On a powered leg exoskeleton, each leg cuff is carried by a flat arm that reaches out from a joint. This part joins the two. We need 160 a year.

Distances count along the arm from the joint's axis.
- Arm: 28 mm wide and 8 mm thick, with its end at 140 mm. On its centre line are M4 threads at 100 and 120 mm.
- Tips of M5 screws stand 0.55 mm out of the arm's inner face at 110 and 130 mm.
- Those screws hold a toothed bar on the arm's outer face. It is 28 mm wide too, and sinks 0.55 mm into the arm's own teeth. Its slots are 5.8 mm wide, so it can lie 0.4 mm to either side.
- Cuff: 3 mm sheet, flat up to 20 mm behind the arm's centre line, where its bend starts. It has 4.5 mm holes in line with the M4 threads.
- Load: 200 N forward or backward, 83 mm inboard of the cuff's seat, reversing at each step.
- Room along the arm: 70 to 145 mm.
- Sweat reaches it.

The load pushes across the arm and also twists round it, so two screws in clearance holes shouldn't hold it alone. I make a channel that straddles the arm. Its lips are 7 mm high, 1 mm less than the arm's depth, and 5.9 mm thick. With 0.2 mm of play in all, they take the sideways push.

Lips as deep as the arm would reach 0.55 mm past the bar's inner face, with only 0.1 mm free on each side of it. A bar that lies further off centre would foul a lip, and then its teeth or the web couldn't seat. At 7 mm, the lips stop 0.45 mm short of the bar.

The 5 mm web puts the load 88 mm from the arm. Prying about the arm's edge pulls the screws with 200 x 88 / 14 = 1.26 kN, or 630 N each, which M4 bears.

The web is 40 mm wide, so it backs the cuff's flat right up to the bend. It runs from 86 to 140 mm, flush with the arm's end. Besides the two 4.5 mm screw holes it has two of 5.5 mm, which clear the M5 tips and let it sit flat.

It is milled from 7075-T6 plate, with both channel flanks finished from one zero, then tumbled and clear-anodised against sweat.

CAD program (CadQuery, mm):

```python
"""Cuff bracket."""

import cadquery as cq

CLEAR = {3: 3.4, 4: 4.5, 5: 5.5, 8: 9}
ARM_W = 28
ARM_T = 8
ARM_L = 140
BAR_SCREWS, CUFF_SCREWS = (110, 130), (100, 120)  # from the axis
BRACKET_W, BRACKET_L, BRACKET_WEB, CHANNEL_PLAY = 40, 54, 5, 0.2
BRACKET_LIP = ARM_T - 1  # the lips key the bracket to the arm, and stop short of the bar that sinks into its teeth
ON_FLOOR = (True, True, False)

BAR_HOLES, CUFF_HOLES = ([(0, r) for r in screws] for screws in (BAR_SCREWS, CUFF_SCREWS))

channel = cq.Workplane("XY").box(ARM_W + CHANNEL_PLAY, 3 * ARM_L, BRACKET_LIP, centered=ON_FLOOR)

bracket = (
    cq.Workplane("XY", origin=(0, ARM_L - BRACKET_L / 2, -BRACKET_WEB))
    .box(BRACKET_W, BRACKET_L, BRACKET_WEB + BRACKET_LIP, centered=ON_FLOOR)
    .edges("|Z")
    .fillet(2)
    .cut(channel)
    .copyWorkplane(cq.Workplane("XY"))
    .pushPoints(CUFF_HOLES)
    .hole(CLEAR[4])
    .copyWorkplane(cq.Workplane("XY"))
    .pushPoints(BAR_HOLES)
    .hole(CLEAR[5])  # room for the tips of the bar screws
)

result = bracket
```
